A fitter limits the greatest flow of a variable pump with this part, which stops the control piston at full stroke and can push that stop 15 mm forward, from outside and under pressure. Measured forward from the rear face of the pump's cover, there is an M8 thread to 11 mm, a 10 mm bore to 32 mm, a wider chamber, then a sleeve that starts at 37 mm with a 7 mm hole and is fitted afterwards; the control piston's end stands at 53.7 mm at full stroke. The chamber holds mineral oil at up to 210 bar, the piston leans on the stop with up to about 500 N, 61 mm is free behind the cover, and 1,500 are needed a year.

The screw must seal 210 bar while it is turned, and must never come out under that pressure. It therefore goes in from inside, and its 9.94 mm land is caught between the floor of the bore and the sleeve. The land is 11 mm long, which leaves exactly 15 mm of travel, 12 turns of the M8 thread. Its shoulder on the floor is the full-stroke stop.

An O-ring sits in the land, close to the shoulder, so that it is still inside the bore after 15 mm. Oil pushes the screw back with 21 MPa x 78.5 mm² = 1.65 kN. In the 6.2 mm thread relief that is 55 MPa, which free-cutting steel carries, and the whole part can be turned from bar.

A 6 mm nose passes through the sleeve's hole to the piston. Behind, the thread is long enough to leave 9 mm outside the cover at the lowest flow, room for a lock nut, and ends in a 5.5 mm hexagon for a spanner.

The model, in build123d:

```python
"""Flow screw. z = 0 is the shoulder that stops it at full stroke."""

import math
from build123d import *

PIVOT_X = -75
JOINT_X = -143
PLAY = 0.03
TILT = 15
CONTROL_Z = -77
TIP_AT = 10
TIP_R = 8
TIP_X = PIVOT_X + TIP_AT * math.cos(math.radians(TILT)) + CONTROL_Z * math.sin(math.radians(TILT))
PLUNGER_L = 43
SLEEVE_TAIL = 12
SLEEVE_SEAL_T = 2
FLOW_THREAD, FLOW_LAND, FLOW_NOSE, FLOW_HEX, FLOW_TRAVEL, FLOW_BORE_DEPTH = 8, 10, 6, 5.5, 15, 36


def section(points):
    """The half section (r, z) of a round piece; a third number is the radius of the arc that ends there."""
    with BuildSketch(Plane.XZ) as half:
        with BuildLine():
            for a, b in zip(points, points[1:] + points[:1]):
                RadiusArc(a[:2], b[:2], b[2]) if len(b) > 2 else Line(a[:2], b[:2])
        make_face()
    return half.sketch.face()


def relief(d, start, width, depth):
    """What a groove takes from a diameter."""
    with BuildPart() as ring:
        revolve(section([(d / 2 - depth, start), (d, start), (d, start + width), (d / 2 - depth, start + width)]), Axis.Z)
    return ring.part


SLEEVE_X = JOINT_X + SLEEVE_SEAL_T


def hexagon_end(across, start, length):
    with BuildPart() as waste:
        with BuildSketch(Plane.XY.offset(start)):
            Circle(across)
            RegularPolygon(across / 2, 6, major_radius=False, mode=Mode.SUBTRACT)
        extrude(amount=length)
    return waste.part


PLUNGER_X, FLOW_X = TIP_X - TIP_R, JOINT_X - FLOW_BORE_DEPTH
FLOW_LAND_L, FLOW_TIP, FLOW_HEX_AT, FLOW_END = SLEEVE_X - SLEEVE_TAIL - FLOW_TRAVEL - FLOW_X, PLUNGER_X - PLUNGER_L - FLOW_X, -35, -41
FLOW_GROOVE, FLOW_RELIEF = (1.5, 2.5, 1.5), (-2, 2, 0.9)  # start, width, depth
FLOW_OUTLINE = [(FLOW_HEX / 2 + 0.5, FLOW_END), (FLOW_HEX / 2 + 0.5, FLOW_HEX_AT), (FLOW_THREAD / 2, FLOW_HEX_AT + 0.75), (FLOW_THREAD / 2, 0),
                (FLOW_LAND / 2 - PLAY, 0), (FLOW_LAND / 2 - PLAY, FLOW_LAND_L), (FLOW_NOSE / 2, FLOW_LAND_L), (FLOW_NOSE / 2, FLOW_TIP - 0.5), (FLOW_NOSE / 2 - 0.5, FLOW_TIP)]

with BuildPart() as screw:
    revolve(section([(0, FLOW_END), *FLOW_OUTLINE, (0, FLOW_TIP)]), Axis.Z)
    add(relief(FLOW_LAND, *FLOW_GROOVE), mode=Mode.SUBTRACT)
    add(relief(FLOW_THREAD, *FLOW_RELIEF), mode=Mode.SUBTRACT)
    add(hexagon_end(FLOW_HEX, FLOW_END, FLOW_HEX_AT - FLOW_END), mode=Mode.SUBTRACT)

result = screw.part
```
